- Covers the right side and top of the front half of a telescoping robot chassis.
- Datum: ground under the rear axle, x forward, y left, z up, in mm. It spans x = 115 to 413, where the nose cover follows.
- The rear half's cover slides inside it over 180 mm. That cover reaches y = -205.4 and z = 316.
- The rear half's guard slides along under the frame. Its top is at z = 166, it reaches y = -200, and with the slide in it runs forward to x = 314.
- Fixing points: M4 threads in posts ending at y = -208, at (x, z) = (350, 240) and (396, 240). There are more in the underside of two cross bars, z = 171, at (x, y) = (142, -160) and (320, -160).
- An actuator 50 wide moves up and down on the middle plane.
- A foot of the cargo box, y = -50 to -178, swings through the top from x = 350 forward.
- A bearing housing, radius 28.5 about (400, 150), passes out to the wheel. The wheel's links turn outside y = -214.
- Splash, sun, and a 100 N push by a hand. 50 a year.

The cover has to wrap from the top, down the flank and in under the frame. That inward hem would lock a formed plastic cover in its tool, so I bend it from 2 mm 5052 sheet and powder coat it.

Its flank's inner face lies at y = -208 and its top's underside at z = 318. The sliding cover keeps 2.6 mm at the side and 2 mm above. The upper bend has a 12 mm outer radius. The top stops at y = -28, 3 mm from the actuator.

From x = 335 forward the top is cut away inside y = -183, which leaves 5 mm beside the swinging foot. From x = 340 forward the hem and the lowest part of the flank are removed up to z = 182, 3.5 mm above the bearing housing. Two M4 screws go into the posts and two into the bars from below. They need button heads, 2.2 mm high: those at the posts stay 1.8 mm inside the wheel's links, and the rear one below stays 0.8 mm above the guard. The front wheel hides the posts' screws, and the guard hides the rear one below. With the slide run fully out and the front wheel off, the cover comes off sideways.

CAD program (CadQuery, mm):

```python
"""Right front cover."""

import cadquery as cq

SHEET = 2
BEND_R = 2
DECK = 316
SKIRT = 105
CORNER_R = 12
SLOT_HALF = 28
SEAM, DECK_END, NOSE_SEAM, NOSE_END = 115, 335, 413, 495
FRONT_HALF = 210
FRONT_DECK = 320
LEDGE = 183
NOSE_HEM = 182
BELLY = 171
BAR_W = 40
NUT_BAR = 142
JACK_BAR = 320
BELLY_HALF = 148
ROOF = 515
HALF = 224

CLEARANCE = 4.5
SCREW_LENGTH = 8
COVER_SCREWS = [(350, 240), (396, 240)]
HEM_SCREWS = [(bar, -160) for bar in (NUT_BAR, JACK_BAR)]


def block(x0, x1, y0, y1, z0, z1):
    return cq.Workplane("XY").box(x1 - x0, y1 - y0, z1 - z0, centered=False).translate((x0, y0, z0))


inner_r = CORNER_R - SHEET
outer_bend = BEND_R + SHEET
hem_end = -(BELLY_HALF + 2)

cover = (
    cq.Workplane("YZ", origin=(SEAM, 0, 0))
    .moveTo(-SLOT_HALF, FRONT_DECK)
    .lineTo(-FRONT_HALF + CORNER_R, FRONT_DECK)
    .tangentArcPoint((-CORNER_R, -CORNER_R))
    .lineTo(-FRONT_HALF, BELLY - SHEET + outer_bend)
    .tangentArcPoint((outer_bend, -outer_bend))
    .lineTo(hem_end, BELLY - SHEET)
    .lineTo(hem_end, BELLY)
    .lineTo(-FRONT_HALF + SHEET + BEND_R, BELLY)
    .tangentArcPoint((-BEND_R, BEND_R))
    .lineTo(-FRONT_HALF + SHEET, FRONT_DECK - CORNER_R)
    .tangentArcPoint((inner_r, inner_r))
    .lineTo(-SLOT_HALF, FRONT_DECK - SHEET)
    .close()
    .extrude(NOSE_SEAM - SEAM)
)

# the well that the box's feet stand in
cover = cover.cut(block(DECK_END, NOSE_END, -LEDGE, LEDGE, DECK - 10, ROOF))

# clears the bearing housing
housing = (
    block(JACK_BAR + BAR_W / 2, NOSE_END, -HALF, HALF, SKIRT, NOSE_HEM)
    .edges("|Y")
    .edges("<X and >Z")
    .fillet(3)
)
cover = cover.cut(housing)

# Clearance holes, ISO 273 medium
cover_holes = (
    cq.Workplane("XZ", origin=(0, -FRONT_HALF, 0))
    .pushPoints(COVER_SCREWS)
    .circle(CLEARANCE / 2)
    .extrude(-SCREW_LENGTH)
)
hem_holes = (
    cq.Workplane("XY", origin=(0, 0, BELLY - SHEET))
    .pushPoints(HEM_SCREWS)
    .circle(CLEARANCE / 2)
    .extrude(SCREW_LENGTH)
)
cover = cover.cut(cover_holes).cut(hem_holes)

result = cover
```
